This cover closes one side and part of the front of a column of aluminium posts, 1,540 mm high between deck and top plate, and keeps dust and fingers from a moving lift. With the datum on the column's centre line at the deck, x to the front: the posts are 45 mm square, two at x = ±52.5, y = 277.5 and one at x = 52.5, y = 147.5; a moving lug runs up and down just inside y = 125, which must stay open. In front of the column that lug turns outward to y = 165, and between heights 635 and 1,435 the nuts on its back, at y = 144, come in to x = 78. A guide-rod foot bolts to the two outer posts through the cover, with M6 screws at x = ±52.5 and heights 580 and 620 and 5 mm pins at height 600, and it must sit flat; the column is wiped daily, and 20 covers are needed a year.

One folded sheet can wrap the corner, so there is no joint to gather dust. I use 1.5 mm 304 stainless, cut by laser, with a single bend of 2 mm inside radius.

- The side is 151.5 mm wide and covers both outer posts. The front is 176.5 mm wide and stops at y = 125, so the lug's gap stays open.
- The height is 1,538 mm, which leaves 1 mm at the deck and 1 mm at the top plate.
- Six 6.6 mm holes let the foot's screws and pins through to the posts. The sheet lies flat between foot and posts and is only squeezed; the pins do not bear on it.
- Four more holes down the rear post and two on the front post take M6 panel screws. The bend stiffens the front corner, so that corner has no row of its own.
- The two screws on the front post are 1,442 mm apart, and between them the lug's nuts pass 1.5 mm in front of the sheet. A bend folded to a plain 90° could come out 1° open; the sheet would then stand 2.7 mm off the post there and the nuts would rub on it. So I have it folded to 89° ± 1°, never over 90°, which makes the front spring onto its post. At 89° the front's free edge starts 3 mm too far in, and is eased out over the posts as the cover goes on. The model shows the cover as fitted, with the bend sprung to 90°.

The model, in CadQuery:

```python
"""Side cover far."""

import cadquery as cq

CLEARANCE = {3: 3.4, 4: 4.5, 5: 5.5, 6: 6.6, 8: 9, 10: 11, 12: 13.5}
TUBE_H = 100
BASE_BOTTOM = 118
BASE_TOP = BASE_BOTTOM + TUBE_H
BASE_SHEET = 2
DECK_Z = BASE_TOP + BASE_SHEET
TOP_Z = 1760
POST = 45
POST_DX, POST_Y = 52.5, (147.5, 277.5)
POST_L = TOP_Z - DECK_Z
COLUMN_HALF_X, COLUMN_HALF_Y = POST_DX + POST / 2, POST_Y[1] + POST / 2
GAP_Y = (119, POST_Y[0] - POST / 2)  # the lift lugs come out here
PANEL_T = 1.5
PANEL_GAP = 1
BEND_R = 2
FRONT_SCREW_Z = (269, 1711)
SIDE_SCREW_Z = (269, 760, 1350, 1711)
FOOT_SCREW_Z = (800, 840)
FOOT_PIN_Z = 820


def less(values, datum):
    return [value - datum for value in values]


front, outer = COLUMN_HALF_X + PANEL_T, COLUMN_HALF_Y + PANEL_T

front_holes = [(POST_Y[0], z) for z in less(FRONT_SCREW_Z, DECK_Z)]
side_holes = [(-POST_DX, z) for z in less(SIDE_SCREW_Z, DECK_Z)]
side_holes += [(x, z) for x in (-POST_DX, POST_DX) for z in less((*FOOT_SCREW_Z, FOOT_PIN_Z), DECK_Z)]

# Drawn as fitted. The bend is folded to 89 degrees, plus or minus 1, so that the front springs onto its post
cover = (
    cq.Workplane("XY", origin=(0, 0, PANEL_GAP))
    .polyline([
        (-COLUMN_HALF_X, outer),
        (front, outer),
        (front, GAP_Y[1]),
        (COLUMN_HALF_X, GAP_Y[1]),
        (COLUMN_HALF_X, COLUMN_HALF_Y),
        (-COLUMN_HALF_X, COLUMN_HALF_Y),
    ])
    .close()
    .extrude(POST_L - 2 * PANEL_GAP)
    .edges("|Z and >X and >Y")
    .fillet(BEND_R + PANEL_T)
    .edges(cq.selectors.NearestToPointSelector((COLUMN_HALF_X, COLUMN_HALF_Y, POST_L / 2)))
    .fillet(BEND_R)
)
cover = cover.cut(
    cq.Workplane("YZ", origin=(front, 0, 0))
    .pushPoints(front_holes)
    .circle(CLEARANCE[6] / 2)
    .extrude(-PANEL_T)
)
cover = cover.cut(
    cq.Workplane("XZ", origin=(0, outer, 0))
    .pushPoints(side_holes)
    .circle(CLEARANCE[6] / 2)
    .extrude(PANEL_T)
)

result = cover
```
